- Guides air into a radial fan at the rear of a spindle, stops it from flowing back, and keeps the motor's wires out of the fan.
- Datum: outer face of the rear housing, measured rearward. Angles are about the shaft.
- Fan: Ø37, from 1 to 8.5, 24,000 rpm. It draws about 5 l/s from behind.
- Outer tube: bore 61, ending at 6. The air goes forward inside it, past the housing, outside Ø55.
- Four M3 screws on radius 28.5, at 0°, 90° and so on, clamp a rear cover through this part on to 8 mm wide housing lugs. The cover's seats, Ø8.6, are at 11. About 250 N a screw.
- Leads: bundle of Ø4, rising at 45° on radius 22.5. Earth wire: Ø1.6, rising at 164° on radius 25.2. Both must be tied down behind the fan with 2.5 mm cable ties.
- Live parts nearby: flame-retardant. 3,000 a year.

One moulding does the guiding, the spacing and the wire holding, so it suits glass-filled nylon, in V0 grade because of the wires.

A disc of Ø60.6, 1.5 thick, stands 1 mm behind the fan. Its skirt, 6 long, reaches 2.5 mm into the tube with about 0.25 mm round it, so little air flows back. The eye is Ø27. Its grille leaves about 335 mm², and 5 l/s pass at 15 m/s; without the grille a loose wire could reach the blades.

Four posts, 9.5 high, stand on the housing's lugs and carry the screws' clamping load straight through. Their screw slots are open outward.

The leads rise in a duct of 4.4 bore that clears the fan by 0.8. The earth wire has a 2.5 hole. Both mouths are rounded 0.6, since the wires bend there. Pairs of slots at 120° and 210° leave 3 mm bars for the ties, outside the fan. Skirt, posts and duct have 0.4° to 0.8° of draft, and everything pulls straight.

The part in FreeCAD (millimetres):

```python
"""Fan shroud.

Z points rearward from the disc's front face, which lies 9.5 behind the rear housing's outer face.
"""

from math import radians, tan
import FreeCAD as App
import Part
from FreeCAD import Vector

GAP = 0.2  # round the skirt, and between duct and housing
EDGE = 0.3  # corner radius of the tie slots
SCREW_HOLE = 3.4
SCREW_N, SCREW_R = 4, 28.5
SLEEVE_STOP_D = 61  # bore of the sleeve, the outer tube that the skirt enters
REAR_W = 8
TAIL_END = 17
STACK_L = 70
CUFF = 2.5
COIL_L = 17
COIL_GAP = 2.5  # from the end turns to either housing
STACK_AT = TAIL_END + COIL_GAP + COIL_L + CUFF
COIL_END_AT = STACK_AT + STACK_L + CUFF + COIL_L
REAR_L = 23
REAR_LIP_T = 2
LEAD_R = 22.5
LEAD_ANGLE = 45
EARTH_R, EARTH_ANGLE = 22.5, 125
SPRING_H = 1.4
WASHER_T = 1.6
REAR_AT = COIL_END_AT + COIL_GAP
REAR_END_AT = REAR_AT + REAR_L
SPRING_AT = REAR_AT + REAR_LIP_T
WASHER_AT = SPRING_AT + SPRING_H
REAR_BEARING_AT = WASHER_AT + WASHER_T
BOLT_FLANGE_T = 3
FAN_H = 7.5
BOLT_AT = REAR_BEARING_AT + 2 * REAR_W
FAN_AT = BOLT_AT + BOLT_FLANGE_T
DRAFT = 1
SHROUD_D, SHROUD_T, SKIRT_L, FAN_GAP = SLEEVE_STOP_D - 2 * GAP, 1.5, 6, 1
EYE_D, EYE_HUB_D, SPOKE_N, SPOKE_W = 27, 10, 10, 1.2
POST_L, POST_W, POST_R = 5, 7, 27.2
DUCT_D, DUCT_BORE, EARTH_HOLE_D, MOUTH_FILLET = 6.4, 4.4, 2.5, 0.6
TIE_R, TIE_ANGLES = 23.5, (120, 210)  # the ties pass under the disc, 2.5 outside the fan
TIE_BAR_W, TIE_SLOT_W, TIE_SLOT_L = 3, 2, 3.5  # for heat-stabilised cable ties of 2.5 x 1
SHROUD_AT = FAN_AT + FAN_H + FAN_GAP
TERMINAL_TURN = 100
EARTH_REACH = 16  # from the earth screw on the housing to where its wire rises through the shroud
Z = Vector(0, 0, 1)
EARTH_TERMINAL = App.Placement(Vector(), App.Rotation(Z, EARTH_ANGLE)) * App.Placement(
    Vector(EARTH_R, 0, 0), App.Rotation(Z, TERMINAL_TURN)
)
EARTH_WIRE = EARTH_TERMINAL.multVec(Vector(EARTH_REACH, 0, 0))


def rim(piece, d, z):
    """The round edge of diameter d at height z."""
    return [
        e for e in piece.Edges
        if isinstance(e.Curve, Part.Circle) and abs(2 * e.Curve.Radius - d) + abs(e.Curve.Center.z - z) < 1e-3
    ]


def polar(shape, n):
    """n copies of the shape, evenly spaced round the Z axis."""
    return [shape.rotated(Vector(), Z, i * 360 / n) for i in range(n)]


def post_outline(inset, z):
    """The outline of the post on the X axis, at height z."""
    x1, x2 = POST_R - POST_L / 2 + inset, POST_R + POST_L / 2 - inset
    y = POST_W / 2 - inset
    return Part.makePolygon([Vector(x1, -y, z), Vector(x2, -y, z), Vector(x2, y, z), Vector(x1, y, z), Vector(x1, -y, z)])


def slot_outline(r, z):
    """The outline of the screw slot on the X axis, with end radius r, at height z."""
    x1, x2 = SCREW_R, SCREW_R + 2 * SCREW_HOLE
    return Part.Wire([
        Part.LineSegment(Vector(x1, -r, z), Vector(x2, -r, z)).toShape(),
        Part.Arc(Vector(x2, -r, z), Vector(x2 + r, 0, z), Vector(x2, r, z)).toShape(),
        Part.LineSegment(Vector(x2, r, z), Vector(x1, r, z)).toShape(),
        Part.Arc(Vector(x1, r, z), Vector(x1 - r, 0, z), Vector(x1, -r, z)).toShape(),
    ])


post_h = SHROUD_AT - REAR_END_AT
duct_l = post_h - GAP
lean = post_h * tan(radians(DRAFT / 2))

disc = Part.makeCylinder(SHROUD_D / 2, SHROUD_T).cut(Part.makeCylinder(EYE_D / 2, SHROUD_T))
# a grille keeps the leads out of the fan's eye
ring_r = (EYE_D + EYE_HUB_D) / 4
ring = Part.makeCylinder(ring_r + SPOKE_W / 2, SHROUD_T).cut(Part.makeCylinder(ring_r - SPOKE_W / 2, SHROUD_T))
hub = Part.makeCylinder(EYE_HUB_D / 2, SHROUD_T)
spoke = Part.makeBox(EYE_D / 2, SPOKE_W, SHROUD_T, Vector(EYE_D / 3 - EYE_D / 4, -SPOKE_W / 2, 0))
disc = disc.multiFuse([ring, hub] + polar(spoke, SPOKE_N)).removeSplitter()

holes = [Part.makeCylinder(EARTH_HOLE_D / 2, SHROUD_T, EARTH_WIRE)]
tie_slot = Part.makeBox(TIE_SLOT_W, TIE_SLOT_L, SHROUD_T, Vector(-TIE_SLOT_W / 2, -TIE_SLOT_L / 2, 0))
tie_slot = tie_slot.makeFillet(EDGE, [e for e in tie_slot.Edges if e.BoundBox.ZLength > SHROUD_T / 2])
for angle in TIE_ANGLES:  # a cable tie goes round the bar between two slots
    for side in (-1, 1):
        x = TIE_R + side * (TIE_BAR_W + TIE_SLOT_W) / 2
        holes.append(tie_slot.translated(Vector(x, 0, 0)).rotated(Vector(), Z, angle))
disc = disc.cut(holes)

# the skirt reaches into the sleeve
skirt_base = Vector(0, 0, -SKIRT_L)
skirt = Part.makeCone(SHROUD_D / 2 - lean, SHROUD_D / 2, SKIRT_L, skirt_base)
skirt = skirt.cut(Part.makeCone(SHROUD_D / 2 - SHROUD_T + lean, SHROUD_D / 2 - SHROUD_T, SKIRT_L, skirt_base))

# the posts stand on the rear housing's lugs
post = Part.makeLoft([post_outline(lean, -post_h), post_outline(0, 0)], True, True)
shroud = disc.multiFuse([skirt] + polar(post, SCREW_N)).removeSplitter()

slot_lean = (post_h + SHROUD_T) * tan(radians(DRAFT / 2))
screw_slot = Part.makeLoft(
    [slot_outline(SCREW_HOLE / 2 + slot_lean, -post_h), slot_outline(SCREW_HOLE / 2, SHROUD_T)], True, True
)
shroud = shroud.cut(polar(screw_slot, SCREW_N))

# the duct keeps the leads off the fan
duct_base = App.Rotation(Z, LEAD_ANGLE).multVec(Vector(LEAD_R, 0, -duct_l))
shroud = shroud.fuse(Part.makeCone(DUCT_D / 2 - lean, DUCT_D / 2, duct_l, duct_base))
shroud = shroud.cut(Part.makeCone(DUCT_BORE / 2 + lean, DUCT_BORE / 2, duct_l + SHROUD_T, duct_base))
shroud = shroud.removeSplitter()

# the wires bend over these edges
shroud = shroud.makeFillet(MOUTH_FILLET, rim(shroud, DUCT_BORE, SHROUD_T) + rim(shroud, EARTH_HOLE_D, SHROUD_T))

result = shroud
Part.show(result)
```
